We need one bottom plate for the body of a 30 kg rover used on dry, dusty ground. With x = y = 0 at the rover's middle, 6.35 mm walls stand on it with centre planes at x = ±70 (y −338 to −210 and 213 to 434), ±198 (−210 to 73) and ±228 (73 to 213), closed by cross walls at those y values; each wall has a 24 mm tab at mid-length. Four suspension posts, 38.1 × 31.75 mm and turned 45 degrees, stand at (±129.3, ±266.3), each with two M5 screws 20 mm apart and a sideways push of about 400 N. Screwed on top are circuit boards of 410 × 120 mm at (0, 142), 65 × 248 at (±150.5, −74) and 200 × 190 at (0, −45), a battery tray of 116 × 190 at (0, 328.5) and a switch box of 120 × 176 at (0, −240). Four cables, whose plugs need 14 mm, leave downward at (−214, 92), (−214, 165), (−214, 190) and (214, 165). M4 threads in the plate also hold a contactor at (±30, −260) and a fuse holder at (±24, −306) through the box's base, two standoffs for the battery leads at (46, −146) and (46, 60), and cable clips under the plate at (±110.2, ±247.2).

The plate has to place 15 walls and hold four loaded posts, so I cut it in one piece from 4.76 mm 6061-T6 by laser, then drill, tap and anodise it. That thickness gives the M4 threads for tray and box nearly seven turns, so no nuts are needed underneath.

The outline follows the walls, 462 mm at its widest and 778 mm long. At each post an ear 48 mm wide reaches out diagonally and ends 5 mm beyond the post, so the post stands fully on metal. The notches for the wall tabs are 24.4 × 6.75 mm, which leaves 0.4 mm of play each way in the three that lie inside the plate. The other twelve lie on its edge and are open outward, so there only the screws keep a wall from moving out. The screws also draw the walls down.

Seven windows under the boards, tray and box take out about 97,000 mm², or 1.25 kg, and leave metal where the screws go. Four 14 mm holes let the cable plugs through.

CAD program (build123d, mm):

```python
"""Floor."""

import math
from typing import NamedTuple
from build123d import *

PLATE = 6.35  # deck, walls, links and wheel discs
FLOOR_T = 4.76
FLOOR_Z = 284  # underside of the body
DECK_Z = 426  # top of the deck
WALL_Z = FLOOR_Z + FLOOR_T
NOSE_X, MAIN_X, CROSS_X = 70, 198, 228  # middle planes of the side walls
NOSE_Y, FRONT_Y, STEP_Y, REAR_Y, TAIL_Y = -338, -210, 73, 213, 434  # middle planes of the cross walls
STEP_X = 150
TAB, TAB_PLAY = 24, 0.4  # each wall stands in a notch of the floor
CROSS_BAY = (-221, 221, 80, 206)  # openings of the deck: x0, x1, y0, y1
TRAY_BAY = (-59, 59, 232, 425)
GRID = 64  # pitch of the module holes
GRID_X, GRID_Y = (78, 94, 207), 24  # columns along the main bay, and their first hole
HARNESS_HOLE = 14  # cable exits in the floor; an encoder plug passes
HARNESS = {"front right": (-214, 92), "front left": (-214, 190), "rear right": (-214, 165), "rear left": (214, 165)}
LEAD_CLIPS = [(46, -146), (46, 60)]
FLOOR_WINDOWS = [(-190, -14, 97, 187), (14, 190, 97, 187), (-82, 82, -132, 48), (-170, -131, -184, 38), (131, 170, -184, 38), (-46, 46, 257, 400), (-52, 52, -242, -188)]
EAR_HALF, EAR_LONG, EAR_CLIP = 24, 110, -192  # the floor reaches out under each pivot post, where a clip can hold the encoder cable
AXIS_X, AXIS_Y = 246, 383
LINK_L = 165
CHANNEL = 38.1
POST_SCREW = 10
BOX_Y = -240
BOX_SCREWS = [(35, -62), (-35, -62), (35, 62), (-35, 62)]
CONTACTOR_AT, CONTACTOR_FEET = (0, -20), 30
FUSE_AT = (0, -66)
FUSE_FEET = 24
BOX_FEET = [(x + s * pitch, y) for (x, y), pitch in ((CONTACTOR_AT, CONTACTOR_FEET), (FUSE_AT, FUSE_FEET)) for s in (-1, 1)]
TRAY_Y = (TRAY_BAY[2] + TRAY_BAY[3]) / 2
PILLAR_Y = 85
BOARD_GAP = 6
CONTROL_Y = -45


class Board(NamedTuple):
    size: tuple
    holes: list
    ports: dict  # the middle of each plug
    places: list  # x, y and angle of each copy
    z: float  # the face that its spacers stand on


BOARDS = {
    "Backplane": Board((410, 120), [(x, y) for x in (-198, -66, 66, 198) for y in (-53, 53)],
                       {"in": (44, -40), "drive right": (-150, -44), "drive left": (150, -44), "servo right": (98, 40), "servo left": (128, 40), "payload": (-110, -44),
                        "coil": (-10, 40), "run right": (-92, 40), "run left": (-80, 40)},
                       [(0, 142, 0)], WALL_Z),
    "Drive board": Board((65, 248), [(x, y) for x in (-27, 27) for y in (-118, 0, 118)],
                         {"in": (0, 41), "Front motor": (13, -110), "Rear motor": (-13, 110), "Front encoder": (-22, -42), "Rear encoder": (-22, 29), "Front servo": (24, -42),
                          "Rear servo": (24, 29), "Front servo in": (11, -42), "Rear servo in": (11, 29), "bus": (-6, -36), "run": (-22, -56)},
                         [(-150.5, -74, 0), (150.5, -74, 0)], WALL_Z),
    "Control board": Board((200, 190), [(s * GRID_X[1], GRID_Y - k * GRID - CONTROL_Y) for s in (-1, 1) for k in range(3)],  # a driver reaches them through the deck's holes
                           {"in": (62, -20), "computer": (-20, -8), "bus right": (-74, -18), "bus left": (62, -42), "mode": (62, -74)},
                           [(0, CONTROL_Y, 0)], WALL_Z),
    "Regulator board": Board((68, 68), [(x, y) for x in (-29, 29) for y in (-29, 29)], {"in": (0, 27), "Front out": (-16, -28.5), "Rear out": (16, -28.5)},
                             [(108, 380, -45), (112, 280, -20), (122, 199, -20)], DECK_Z),
}


class Corner(NamedTuple):
    name: str
    end: str
    sx: int
    sy: int
    steered: float
    side: int  # of the leg, on which its motor wires are clipped
    loop: list  # the slack of those wires round the steering unit; without it they run through the spindle


CORNERS = [Corner("front right", "Front", -1, -1, 0, -1, [(34, -46, 362), (24, -86, 328), (10, -86, 278)]), Corner("front left", "Front", 1, -1, -33, -1, []),
           Corner("rear right", "Rear", -1, 1, -38, 1, [(30, 42, 352), (22, 68, 308), (34, 70, 262), (56, 56, 240)]), Corner("rear left", "Rear", 1, 1, 0, 1, [])]
DOWN = (0, 0, -1)
ON_FLOOR = (Align.CENTER, Align.CENTER, Align.MIN)
SIDES = (-1, 1)
PITCH = {3: 0.5, 4: 0.7, 5: 0.8, 6: 1}
CLEARANCE = {3: 3.4, 4: 4.5, 5: 5.5}


def corner_angle(c):
    return math.degrees(math.atan2(c.sy, c.sx))


def corner_frame(c):
    return Location((c.sx * AXIS_X, c.sy * AXIS_Y, 0), (0, 0, corner_angle(c)))


def facing(at, z, x=None):
    return Location(Plane(origin=at, x_dir=x, z_dir=z))


def point(frame, at):
    return tuple(round(v, 4) for v in (frame * Location(tuple(at))).position)


def level(points, z):
    return [(x, y, z) for x, y in points]


class Holes(NamedTuple):
    """Like holes, drilled at each point along one direction."""
    points: list
    along: tuple
    d: float
    depth: float
    tap: int = 0
    thread: float = 0
    countersink: float = 0
    reamed: bool = False


def tapped(points, along, m, thread, through=False):
    return Holes(points, along, m - PITCH[m], thread if through else thread + 3 * PITCH[m], m, thread)


def drill(*groups):
    """Takes the holes out of the piece that is being built."""
    for h in groups:
        with Locations(*[facing(p, h.along) for p in h.points]):
            if h.thread < h.depth:
                Cylinder(h.d / 2, h.depth, align=ON_FLOOR, mode=Mode.SUBTRACT)
            if h.tap:
                Cylinder(h.tap / 2, h.thread, align=ON_FLOOR, mode=Mode.SUBTRACT)
            if h.countersink:
                Cone(h.countersink / 2, h.d / 2, (h.countersink - h.d) / 2, align=ON_FLOOR, mode=Mode.SUBTRACT)


def opening(x0, x1, y0, y1, r=2):
    with Locations(((x0 + x1) / 2, (y0 + y1) / 2)):
        RectangleRounded(x1 - x0, y1 - y0, r, mode=Mode.SUBTRACT)


class Wall(NamedTuple):
    """x runs along the wall from its own origin, y up from the floor."""
    x0: float
    x1: float
    windows: list  # from, to
    top: tuple  # screws from the deck
    bottom: tuple  # screws from the floor
    through: tuple  # clearance holes for the walls that butt against it; without them its ends are tapped
    places: list  # x, y and angle of each copy


def side_wall(x, y0, y1, windows, top, bottom):
    return Wall(y0 + PLATE / 2, y1 - PLATE / 2, windows, top, bottom, (), [(s * x, 0, 90) for s in SIDES])


WALLS = {
    "Cross bay wall": side_wall(CROSS_X, STEP_Y, REAR_Y, [(93, 193)], (95, 143, 191), (100, 186)),
    "Main bay wall": side_wall(MAIN_X, FRONT_Y, STEP_Y, [(-158, 42)], (-190, -137, -72, -8, 45), (-185, 50)),
    "Nose wall": side_wall(NOSE_X, NOSE_Y, FRONT_Y, [], (-310, -240), (-315, -233)),
    "Tail wall": side_wall(NOSE_X, REAR_Y, TAIL_Y, [(270, 377)], (240, 335, 410), (240, 407)),
    "Step wall": Wall(STEP_X, CROSS_X + PLATE / 2, [], (213,), (162, 218), (MAIN_X, CROSS_X), [(0, STEP_Y, 0), (0, STEP_Y, 180)]),
    "Front bulkhead": Wall(NOSE_X - PLATE / 2, MAIN_X + PLATE / 2, [(150, 178)], (85, 180), (90, 180), (NOSE_X, MAIN_X), [(0, FRONT_Y, 0), (0, FRONT_Y, 180)]),
    "End wall": Wall(-NOSE_X - PLATE / 2, NOSE_X + PLATE / 2, [(-48, 48)], (-52, 0, 52), (-50, 50), (-NOSE_X, NOSE_X), [(0, NOSE_Y, 0), (0, TAIL_Y, 0)]),
    "Rear bulkhead": Wall(-CROSS_X - PLATE / 2, CROSS_X + PLATE / 2, [(-176, -146), (-45, 45), (146, 176)], (-205, -96, -32, 32, 96, 205), (-205, -96, 96, 205),
                          (-CROSS_X, -NOSE_X, NOSE_X, CROSS_X), [(0, REAR_Y, 0)]),
}


def wall_frames(wall):
    return [Location((x, y, WALL_Z), (0, 0, a)) * Location((0, PLATE / 2, 0), (90, 0, 0)) for x, y, a in wall.places]


def wall_screws(edge):
    """Where the deck's ("top") or the floor's ("bottom") screws stand in plan."""
    return [point(at, (x, 0, PLATE / 2))[:2] for wall in WALLS.values() for at in wall_frames(wall) for x in getattr(wall, edge)]


def post_screws():
    return [point(corner_frame(c), (-LINK_L + s * POST_SCREW, 0, 0))[:2] for c in CORNERS for s in SIDES]


def board_frames(name):
    board = BOARDS[name]
    return [Location((x, y, board.z + BOARD_GAP), (0, 0, a)) for x, y, a in board.places]


def board_screws(name, at):
    """The board's screws in plan; none stands over the open cross bay."""
    spots = [point(at, (x, y, 0))[:2] for x, y in BOARDS[name].holes]
    return [p for p in spots if BOARDS[name].z == WALL_Z or p[1] > CROSS_BAY[3]]


def all_board_screws(z):
    return [p for name, board in BOARDS.items() if board.z == z for at in board_frames(name) for p in board_screws(name, at)]


def floor_holes():
    held = [(x, BOX_Y + y) for x, y in BOX_SCREWS + BOX_FEET] + LEAD_CLIPS + [point(corner_frame(c), (EAR_CLIP, 0, 0))[:2] for c in CORNERS]
    return [Holes(level(wall_screws("bottom"), FLOOR_T), DOWN, CLEARANCE[3], FLOOR_T),
            Holes(level(post_screws(), FLOOR_T), DOWN, CLEARANCE[5], FLOOR_T),
            tapped(level(all_board_screws(WALL_Z), FLOOR_T), DOWN, 3, FLOOR_T, through=True),
            tapped(level(held + [(0, TRAY_Y + s * PILLAR_Y) for s in SIDES], FLOOR_T), DOWN, 4, FLOOR_T, through=True)]


with BuildPart() as floor:
    with BuildSketch():
        for x, y0, y1 in ((NOSE_X, NOSE_Y, TAIL_Y), (MAIN_X, FRONT_Y, STEP_Y), (CROSS_X, STEP_Y, REAR_Y)):
            with Locations((0, (y0 + y1) / 2)):
                Rectangle(2 * x + PLATE, y1 - y0 + PLATE)
        with Locations(*[corner_frame(c) * Pos(-LINK_L + CHANNEL / 2 + 2, 0) for c in CORNERS]):
            RectangleRounded(EAR_LONG, 2 * EAR_HALF, 6, align=(Align.MAX, Align.CENTER))
        for wall in WALLS.values():
            with Locations(*[Location((x, y, 0), (0, 0, a)) * Pos((wall.x0 + wall.x1) / 2, 0) for x, y, a in wall.places]):
                Rectangle(TAB + TAB_PLAY, PLATE + TAB_PLAY, mode=Mode.SUBTRACT)
        for window in FLOOR_WINDOWS:
            opening(*window, r=8)
        with Locations(*HARNESS.values()):
            Circle(HARNESS_HOLE / 2, mode=Mode.SUBTRACT)
    extrude(amount=FLOOR_T)
    drill(*floor_holes())

result = floor.part
```
